This cover closes one long side of a stone-carving machine's frame against splash and knocks, and frames a sunken field. With the datum at the lower middle of its visible face, the frame is 1,800 mm long, a ledge passes 447 mm up, and the legs' faces lie 28 mm behind; five spacers of 14 mm diameter join the cover's back to a thin backing sheet that starts 26.5 mm deep, at 35 mm up in the middle and at 35 and 400 mm up at 855 mm to each side. The field's border strip runs from the top down at 832 mm to each side, turns at 202 mm up through a 150 mm radius, and slants to a level sill 144 mm up that begins 774 mm from the middle; 120 covers a year are needed.

A long, light cover with a large opening suits folded sheet. I take 1.5 mm DC01, laser-cut, folded and powder coated once the spacers and border strip are welded in.

The face is 1,800 x 446 mm, which leaves 1 mm under the ledge. The opening runs out through the top edge, so only 68 mm of sheet stands at each end. Flat, these posts would be limp; the folded ends turn them into angles. The lower edge is folded too, while the top stays flat under the ledge.

The folds are 26 mm deep and the backing sheet starts at 26.5. The clamping force therefore goes through the five spacers and does not press on the rims. The opening's outer edge and the lower fold's free edge are broken by 0.3 mm for hands.

The part in CadQuery (millimetres):

```python
"""Side panel. The origin is the middle of its visible face, 223 mm above the brief's datum; x runs along it, y up and z into the machine."""

import cadquery as cq

BOTH = (1, -1)
STANDING = (True, True, False)
RIM_BREAK = 0.3  # on the cut edges that a hand meets
SHEET = 1.5
SHEET_R = 2
CORNER_GAP = 0.15
BODY_L = 1800
PANEL_H = 446
PANEL_RIM = 26
WINDOW_HALF = 832
WINDOW_SILL = 144
WINDOW_KNEE = 58
WINDOW_R = 150


def pan(length, width, depth, thickness):
    """A sheet on z = 0 with its front and side edges folded up; the flanges meet corner to corner."""
    x, y, bend = length / 2, width / 2, SHEET_R + thickness
    sides = (
        cq.Workplane("XZ", origin=(0, y, 0))
        .moveTo(-x, depth)
        .lineTo(-x, bend)
        .tangentArcPoint((bend - x, 0), relative=False)
        .lineTo(x - bend, 0)
        .tangentArcPoint((x, bend), relative=False)
        .lineTo(x, depth)
        .lineTo(x - thickness, depth)
        .lineTo(x - thickness, bend)
        .tangentArcPoint((x - bend, thickness), relative=False)
        .lineTo(bend - x, thickness)
        .tangentArcPoint((thickness - x, bend), relative=False)
        .lineTo(thickness - x, depth)
        .close()
        .extrude(width - bend)
    )
    front = (
        cq.Workplane("YZ")
        .moveTo(-y, depth)
        .lineTo(-y, bend)
        .tangentArcPoint((bend - y, 0), relative=False)
        .lineTo(y, 0)
        .lineTo(y, thickness)
        .lineTo(bend - y, thickness)
        .tangentArcPoint((thickness - y, bend), relative=False)
        .lineTo(thickness - y, depth)
        .close()
        .extrude(x - bend, both=True)
    )
    front_flange = (
        cq.Workplane(origin=(0, thickness / 2 - y, bend))
        .box(length - 2 * (thickness + CORNER_GAP), thickness, depth - bend, centered=STANDING)
    )
    side_flanges = (
        cq.Workplane(origin=(0, 0, bend))
        .pushPoints([(side * (x - thickness / 2), 0) for side in BOTH])
        .box(thickness, width - 2 * (thickness + CORNER_GAP), depth - bend, centered=STANDING)
    )
    return sides.union(front).union(front_flange).union(side_flanges)


WINDOW_PATH = [(WINDOW_HALF, PANEL_H), (WINDOW_HALF, WINDOW_SILL + WINDOW_KNEE), (WINDOW_HALF - WINDOW_KNEE, WINDOW_SILL),
               (WINDOW_KNEE - WINDOW_HALF, WINDOW_SILL), (-WINDOW_HALF, WINDOW_SILL + WINDOW_KNEE), (-WINDOW_HALF, PANEL_H)]

window = (
    cq.Workplane(origin=(0, -PANEL_H / 2, 0))
    .polyline(WINDOW_PATH)
    .close()
    .extrude(SHEET)
    .edges("|Z").edges(">>Y[1]").fillet(WINDOW_R)
    .edges("|Z and <Y").fillet(SHEET_R)
)

# the window's rim on the visible face
window_rim = cq.selectors.BoxSelector(
    (-WINDOW_HALF - 1, WINDOW_SILL - PANEL_H / 2 - 1, -SHEET / 2),
    (WINDOW_HALF + 1, PANEL_H / 2 + 1, SHEET / 2),
    boundingbox=True,
)

panel = (
    pan(BODY_L, PANEL_H, PANEL_RIM, SHEET)
    .cut(window)
    .edges(window_rim).chamfer(RIM_BREAK)
    .edges(">Z and <Y").chamfer(RIM_BREAK)
)

result = panel
```
